Please design the hollow shaft that joins motor, brake and encoder to the reducer in a robot's shoulder. Positions are along the axis from the reducer's fixed face, motor side negative.

- Reducer hub: bore 48, from 1 to 22, keyed 5 mm wide.
- Seal lips: a 50 mm seal between −7 and 0; a 45 mm lip at about 44. The shaft must end by 51.
- Ball bearings, bore 50, 12 wide: −22 to −10, and −119 to −107. The front one locates.
- Motor rotor: bore 54, from −90 to −37, bonded.
- Brake hub, bore 48, keyed 5 mm wide: −147 to −125. Encoder hub, bore 48: −165 to −147.

A 40 mm cable tube, which turns slowly with the arm, passes through the middle without touching. Peak torque is 9.5 N·m at up to 3,420 rpm. The reducer side is greasy. We need 300 a year.

The cable tube sets the size, not the torque. A 42 mm bore leaves 1 mm all round, and the 48 mm hubs leave a 3 mm wall. At 9.5 N·m that tube sees about 1 MPa in shear.

The shaft is turned from C45, 215 mm long, then hardened and ground where bearings and seal lips run. The largest diameter is a 56.5 mm shoulder between −37 and −22. From there the steps fall both ways: rotor and rear bearing slide on from the motor end, front bearing and reducer hub from the other. The shoulder locates both the rotor and the front bearing.

Bearing seats are 50.008 mm, a light press. Hub seats are 47.98 mm, which leaves 0.02 mm, filled at the reducer with retaining compound. The keyseats are only 1.6 mm deep, for low keys, because 1.4 mm of wall remains under them. The 45 mm end has a 3 mm long cone, so the seal lip slides on without being cut.

CAD program (OpenSCAD, mm):

```openscad
// J1 rotor shaft.

$fn = 192;

PLAY = 0.03;
BOND = 0.02;
LEAD_IN = 0.5;
eps = 0.01;

// size 40 silk-hat unit, in grease
length = 51;
stack = 53;

ADAPTER_HUB = 22;
STACK_START = 37;  // the slack of the stator's leads lies behind the end winding
STACK_TO_SHIELD = 20;
ROTOR_BORE = 54;
ROTOR_SHOULDER = 56.5;
SHAFT_BORE = 42;
HUB_BORE = 48;
SHAFT_NOSE = 22;
SHIELD_T = 15;
SHIELD_SPIGOT = 3;
BRAKE_T = 22;
ENCODER_HUB = 18;
ROTOR_BEARING = [50, 72, 12];
SLEEVE_SEAL = [45, 55, 7];
ROTOR_HUB = (HUB_BORE - BOND) / 2;
ROTOR_JOURNAL = ROTOR_BEARING[0] / 2 + 0.004;
ROTOR_TRACK = SLEEVE_SEAL[0] / 2;  // the shaft's end runs in the 45 mm seal, which turns slowly with the arm
TRACK_CONE = [1, 3];
TRACK_GAP = 1;
ROTOR_KEY = [5, 3, 14];  // DIN 6885-3
ROTOR_KEYSEAT = 1.6;
CAM_KEY_Z = 11;

shield_z = -STACK_START - stack - STACK_TO_SHIELD;
tail_z = shield_z - SHIELD_T - BRAKE_T - ENCODER_HUB;
key_levels = [CAM_KEY_Z, shield_z - SHIELD_T - BRAKE_T / 2];

module obround(w, length) {
    hull()
        for (x = [-1, 1] * (length - w) / 2)
            translate([x, 0]) circle(d = w);
}

module keyseat(key, z, floor_x) {
    translate([floor_x, 0, z])
        rotate([90, 0, 90])
            linear_extrude(key[1])
                rotate(90) obround(key[0], key[2]);
}

module rotor_shaft_profile() {
    bore = SHAFT_BORE / 2;
    hub = ROTOR_HUB;
    journal = ROTOR_JOURNAL;
    core = ROTOR_BORE / 2 - PLAY;
    shoulder = ROTOR_SHOULDER / 2;
    rear = shield_z + SHIELD_SPIGOT;
    end = length - TRACK_GAP;

    polygon([
        [bore, tail_z],
        [hub - LEAD_IN, tail_z],
        [hub, tail_z + LEAD_IN],
        [hub, rear - 15],
        [journal - LEAD_IN, rear - 15],
        [journal, rear - 15 + LEAD_IN],
        [journal, rear],
        [core - LEAD_IN, rear],
        [core, rear + LEAD_IN],
        [core, -STACK_START],
        [shoulder, -STACK_START],
        [shoulder, -ADAPTER_HUB],
        [journal, -ADAPTER_HUB],
        [journal, 1 - LEAD_IN],
        [journal - LEAD_IN, 1],
        [hub, 1],
        [hub, SHAFT_NOSE - LEAD_IN],
        [hub - LEAD_IN, SHAFT_NOSE],
        [ROTOR_TRACK, SHAFT_NOSE],
        [ROTOR_TRACK, end - TRACK_CONE[1]],
        [ROTOR_TRACK - TRACK_CONE[0], end],
        [bore, end]
    ]);
}

difference() {
    rotate_extrude() rotor_shaft_profile();
    for (z = key_levels)
        keyseat(ROTOR_KEY, z, HUB_BORE / 2 - ROTOR_KEYSEAT);
}
```
